Background: a small indoor quadcopter carries a tilting camera between two cheeks at its nose. This panel is the hood over it and the upper half of both cheeks. Datum: floor, midway between the rotors; z up, nose toward -y; mm.

- Tilt axis along x at y -38.5, z 29. The camera is 19.9 wide and sweeps 15.1 about the axis.
- Right trunnion: 5 diameter, to x -12, turning.
- Left hub: 5.2 square, x 10.2 to 12.9, must not turn.
- A lug on the camera's left, 1.6 thick, 3.7 to 5.7 behind the axis when the camera looks ahead, and out to x 10.85, must be stopped just past straight down, at 3.5 N.
- The frame's cheeks end at z 29. Screws, 1.4 x 4, come up at (±7.4, -19.9).
- The shell behind is fitted first: edge from (y -17.9, z 28.9) to (0.1, 38.9), 29 wide, 40.6 high. It has two pads, underside z 39.05, at x ±4.5, y 0.1 to 3.5.
- 200,000 a year.

The hood holds half of each tilt seat, so it has to be stiff: injection-moulded ABS, 1.05 mm thick.

Two tabs, 3 mm wide, slip under the shell's pads, and two bosses take the screws from below. Two screws are then enough, because the tabs hold the rear edge. The panel goes in tabs first and swings down over the camera. The hub's square seat is therefore opened toward the rear; a closed square would catch on the hub during that swing.

The trunnion gets a 5.2 mm round seat, 0.2 mm larger than itself. Beside the hub a sector is cut for the lug, and its flat front face is the stop.

The camera slot is 20 mm wide at the top and widens slightly downward, so the core draws out. Inside, the slot's rear wall stands 16 mm behind the axis, which clears the 15.1 mm sweep.

Over the tabs, and 0.1 mm to each side of them, the rear edge leans 1° forward from its foot at y 0. Elsewhere it leans 3° backward, along the shell's edge. Over a tab that lean would overhang by 0.07 mm and hook the mould half that lifts off there. The price is a seam that widens over the tabs from 0.1 to 0.2 mm at the skin.

CAD program (FreeCAD, mm):

```python
"""Nose panel. The hood over the camera, with the upper cheeks, two tabs and two screw bosses."""

import math
import FreeCAD as App
import Part
from FreeCAD import Vector

SEAM_Z = 26.8
ABS_WALL = 1.05
SEAM_GAP = 0.1
DRAFT = 0.6
HULL_X, CREASE_X, CREASE_R, CREASE_TAPER, FLANK_X, FLANK_DRAFT = 14.5, 11.7, 1.5, 0.014, 14.9, 1.5
HULL_ROWS = [
    ((-26, 11), (-24, 12.2), (-22, 15.2)),  # belly
    ((-38, 12.2), (-35, 14.8), (-33, 17.2)),
    ((-46, 17.5), (-43.2, 19.4), (-41, 21)),
    ((-49.2, 24), (-47.4, 24.4), (-44.8, 25)),
    ((-49.8, 29), (-48.4, 29), (-45.6, 29)),  # nose
    ((-48, 34), (-46.4, 33.4), (-43.8, 31.2)),
    ((-40, 38.8), (-39, 37.4), (-38, 32.4)),
    ((-25, 40.5), (-25, 39.1), (-25, 32.8)),
    ((-1, 40.6), (-1, 39.2), (-1, 31.8)),
    ((22, 39.1), (22, 37.3), (22, 30.4)),
    ((38, 37), (37, 34.4), (36, 29.8)),
    ((46.5, 33), (45, 31.2), (44, 28.8)),
    ((50, 26.8), (48.4, 26.8), (46.4, 26.4)),  # tail
    ((48.6, 19), (46.6, 19.6), (44.6, 20.6)),
    ((46.3, 12.7), (42.8, 14), (40, 16.6)),
    ((32, 11), (31, 12.2), (30, 15.2)),
]
PANEL_Y, PANEL_Z, CHEEK_Y = 0, 39, -18  # the nose panel's edge runs from the crease down to the cheek
TAB_X, TAB_W, TAB_L, TAB_Z = 4.5, 3, 3, 39
SLOT_X, SLOT_Y, BULKHEAD_Y = 10, -24, -22.5
PILOT_D = 1.1
BOSS_D = 3.1
NOSE_SCREW = (7.4, -19.9)
TILT_Y = -38.5
TILT_Z = 29
TRUNNION_D = 5
TRUNNION_X = 12
KEY = 5.2
STOP_W, STOP_RS, STOP_X = 1.6, (3.7, 5.7), 10.85  # the lug beside the hub that ends the tilt just past its range
SIDES = (1, -1)
NOSE_SCREWS = [(side * NOSE_SCREW[0], NOSE_SCREW[1]) for side in SIDES]


def slope(degrees):
    return math.tan(math.radians(degrees))


def pin(d, root, tip, draft=DRAFT):
    """A round boss or core pin along z, d across at its tip."""
    length = abs(tip - root)
    return Part.makeCone(d / 2 + length * slope(draft), d / 2, length, Vector(0, 0, root), Vector(0, 0, tip - root))


def rectangle(xs, ys, z, radius=0.0):
    """A closed rectangular wire at height z, with rounded corners if a radius is given."""
    (x0, x1), (y0, y1) = xs, ys
    if not radius:
        return Part.makePolygon([Vector(x, y, z) for x, y in ((x0, y0), (x1, y0), (x1, y1), (x0, y1), (x0, y0))])
    centres = [
        (x1 - radius, y1 - radius),
        (x0 + radius, y1 - radius),
        (x0 + radius, y0 + radius),
        (x1 - radius, y0 + radius),
    ]
    arcs = [
        Part.makeCircle(radius, Vector(x, y, z), Vector(0, 0, 1), 90 * i, 90 * i + 90)
        for i, (x, y) in enumerate(centres)
    ]
    edges = []
    for arc, following in zip(arcs, arcs[1:] + arcs[:1]):
        edges.append(arc)
        edges.append(Part.makeLine(arc.valueAt(arc.LastParameter), following.valueAt(following.FirstParameter)))
    return Part.Wire(edges)


def pad(xs, ys, root, tip, radius=0.0, draft=DRAFT):
    """A rib, pad or pocket along z that spans xs and ys at its tip."""
    grow = abs(tip - root) * slope(draft)
    sections = [
        rectangle((xs[0] - g, xs[1] + g), (ys[0] - g, ys[1] + g), z, radius + g if radius else 0.0)
        for z, g in sorted([(root, grow), (tip, 0.0)])
    ]
    return Part.makeLoft(sections, True, True)


def block(xs, ys, zs):
    """A plain box between two values of x, y and z."""
    return Part.makeBox(xs[1] - xs[0], ys[1] - ys[0], zs[1] - zs[0], Vector(xs[0], ys[0], zs[0]))


def about(middle, size):
    return middle - size / 2, middle + size / 2


def both(shape):
    """A feature of the left side, and its twin on the right."""
    return [shape, shape.mirror(Vector(0, 0, 0), Vector(1, 0, 0))]


def prism(points, xs):
    """A side outline (y, z) drawn along x."""
    outline = Part.makePolygon([Vector(xs[0], y, z) for y, z in points + points[:1]])
    return Part.Face(outline).extrude(Vector(xs[1] - xs[0], 0, 0))


def spline(spots, tangent, run):
    """A cubic spline through the spots at the parameters run, with the given derivative at both ends."""
    last = len(spots) - 1
    steps = [b - a for a, b in zip(run, run[1:])]
    # the derivatives at the spots that keep the curvature continuous
    speeds, ratios = [tangent] * (last + 1), [0.0]
    for i in range(1, last):
        h0, h1 = steps[i - 1], steps[i]
        pull = (spots[i] - spots[i - 1]) * (3 * h1 / h0) + (spots[i + 1] - spots[i]) * (3 * h0 / h1)
        pivot = 2 * (h0 + h1) - h1 * ratios[i - 1]
        ratios.append(h0 / pivot)
        speeds[i] = (pull - speeds[i - 1] * h1) * (1 / pivot)
    for i in range(last - 1, 0, -1):
        speeds[i] = speeds[i] - speeds[i + 1] * ratios[i]
    poles = [spots[0], spots[0] + tangent * (steps[0] / 3)]
    for i in range(1, last):
        a = spots[i] + speeds[i] * (steps[i] / 3)
        b = spots[i + 1] - speeds[i + 1] * (steps[i] / 3)
        poles.append(a + (a - b) * (steps[i - 1] / steps[i]))
    poles += [spots[-1] - tangent * (steps[-1] / 3), spots[-1]]
    curve = Part.BSplineCurve()
    curve.buildFromPolesMultsKnots(poles, [4] + [1] * (last - 1) + [4], run, False, 3)
    return curve.toShape()


def hull_section(column, x, taper, inset):
    """One closed side profile of the fuselage, moved inward by inset."""
    run = [0.0]
    for a, b in zip(HULL_ROWS, HULL_ROWS[1:]):
        run.append(run[-1] + math.dist(a[1], b[1]))
    spots = [Vector(0, *row[column]) for row in HULL_ROWS]
    outer = spline(spots, Vector(0, -1, 0), run)
    spots = [p + outer.tangentAt(u).cross(Vector(inset, 0, 0)) for p, u in zip(spots, run)]
    spots = [p + Vector(x - taper * p.y, 0, 0) for p in spots]
    skin = spline(spots, Vector(taper, -1, 0), run)
    return Part.Wire([skin, Part.makeLine(spots[-1], spots[0])])


def hull(wall=0.0):
    """The fuselage's skin round the nose panel, or the room that lies wall inside it: a crowned middle, chamfered shoulders, drafted flanks."""
    spine = hull_section(0, 0, 0, wall)
    creases = [hull_section(1, side * (CREASE_X - 0.7 * wall), side * CREASE_TAPER, wall) for side in SIDES]
    flanks = [hull_section(2, side * (FLANK_X - 0.7 * wall), 0, wall) for side in SIDES]
    half, lean = HULL_X - wall, 20 * slope(FLANK_DRAFT)
    flank = [(half - lean, SEAM_Z - 20), (half, SEAM_Z), (half - lean, SEAM_Z + 20)]
    body = Part.makeLoft([creases[0], spine, creases[1]], True, False)
    body = body.fuse([Part.makeLoft(list(pair), True, True) for pair in zip(creases, flanks)])
    if not wall:
        body = body.common(block((-20, 20), (-60, PANEL_Y + 20), (TILT_Z - 6, 50)))  # the upper front, with room to spare
        body = body.makeFillet(CREASE_R, [e for e in body.Edges if abs(abs(e.CenterOfMass.x) - CREASE_X) < 1])
    outline = flank + [(-x, z) for x, z in flank[::-1]]
    outline = Part.makePolygon([Vector(x, -60, z) for x, z in outline + outline[:1]])
    return body.common(Part.Face(outline).extrude(Vector(0, 120, 0)))


def nose_zone():
    """The part of the fuselage that the nose panel takes."""
    lean = (50 - PANEL_Z) * slope(3)
    edge = [(CHEEK_Y, TILT_Z), (PANEL_Y, PANEL_Z), (PANEL_Y + lean, 50), (-60, 50)]
    return prism(edge + [(-60, TILT_Z)], about(0, 2 * HULL_X + SEAM_GAP))


def camera_slot(end=BULKHEAD_Y, tip=42):
    """The slot between the cheeks, which widens downward."""
    return pad(about(0, 2 * SLOT_X), (-60, end), 8, tip, 1.2)


def tilt_bearing():
    """The seats between cheeks and camera: a round one for the trunnion on the right; a square one for the hub, and a sector for the stop lug, on the left."""
    trunnion = Part.makeCylinder(
        TRUNNION_D / 2 + 0.1, TRUNNION_X + 0.4, Vector(0, TILT_Y, TILT_Z), Vector(-1, 0, 0)
    )
    reach = STOP_X + 0.3
    front = TILT_Y - STOP_W / 2 - 0.3
    stop = Part.makeCylinder(STOP_RS[1] + 0.25, reach, Vector(reach, TILT_Y, TILT_Z), Vector(-1, 0, 0))
    stop = stop.common(block((-1, reach + 1), (front, front + 2 * STOP_RS[1]), about(TILT_Z, 3 * STOP_RS[1])))
    hub = block((1, TRUNNION_X + 1), about(TILT_Y, KEY + 0.04), about(TILT_Z, KEY + 0.1))
    return trunnion.fuse([stop, hub]).removeSplitter()


def bearing_pads(root, tip, reach=TRUNNION_X):
    """What backs the cheeks round the tilt seats."""
    front = TILT_Y - KEY / 2 - 1.2
    return [
        pad((-reach, 0), (front, 2 * TILT_Y - front), root, tip),
        pad((1, reach), (front, TILT_Y + STOP_RS[1] + 1.3), root, tip),
    ]


inside = hull(ABS_WALL)
room = inside.cut(pad(about(0, 2 * (SLOT_X + 1.05)), (-60, BULKHEAD_Y + 1.05), 42, TILT_Z - 1, 2))
room = room.cut(bearing_pads(42, TILT_Z - 1))
room = room.cut(both(pad(about(TAB_X, TAB_W), (PANEL_Y - 3.5, PANEL_Y + 1), 42, TAB_Z - ABS_WALL)))
for x, y in NOSE_SCREWS:
    room = room.cut(pin(BOSS_D, 42, TILT_Z - 1).translated(Vector(x, y, 0)))
    room = room.cut(pad(about(x, ABS_WALL), (BULKHEAD_Y + 0.5, y - 1), 42, TILT_Z - 1))

panel = hull().cut(room).common(nose_zone())
panel = panel.fuse(both(block(about(TAB_X, TAB_W), (PANEL_Y - 3.5, PANEL_Y + TAB_L), (TAB_Z - ABS_WALL, TAB_Z))))
panel = panel.removeSplitter()
lean = (42 - TAB_Z) * slope(1)  # over the tabs the rear edge leans forward, so that the mould half above them lifts off
panel = panel.cut(both(prism([(PANEL_Y, TAB_Z), (PANEL_Y + 1, TAB_Z), (PANEL_Y + 1, 42), (PANEL_Y - lean, 42)], about(TAB_X, TAB_W + 0.2))))
panel = panel.cut(camera_slot(end=SLOT_Y))
panel = panel.cut(camera_slot().common(inside))
panel = panel.cut(tilt_bearing())
rear, top = TILT_Y + KEY / 2, TILT_Z + KEY / 2  # the hub's seat opens to the rear, since the panel swings down about its tabs
panel = panel.cut(prism([(TILT_Y, TILT_Z - 1), (rear + 1.3, TILT_Z - 1), (rear, top + 0.05), (TILT_Y, top + 0.05)], (SLOT_X, TRUNNION_X + 1)))
panel = panel.cut(both(block(about(TAB_X, 0.6), (PANEL_Y - 2.8, PANEL_Y - 0.6), (TAB_Z + 0.7, 42))))
for x, y in NOSE_SCREWS:
    panel = panel.cut(pin(PILOT_D - 0.1, TILT_Z - 1, TILT_Z + 6).translated(Vector(x, y, 0)))

result = panel.removeSplitter()
Part.show(result)
```
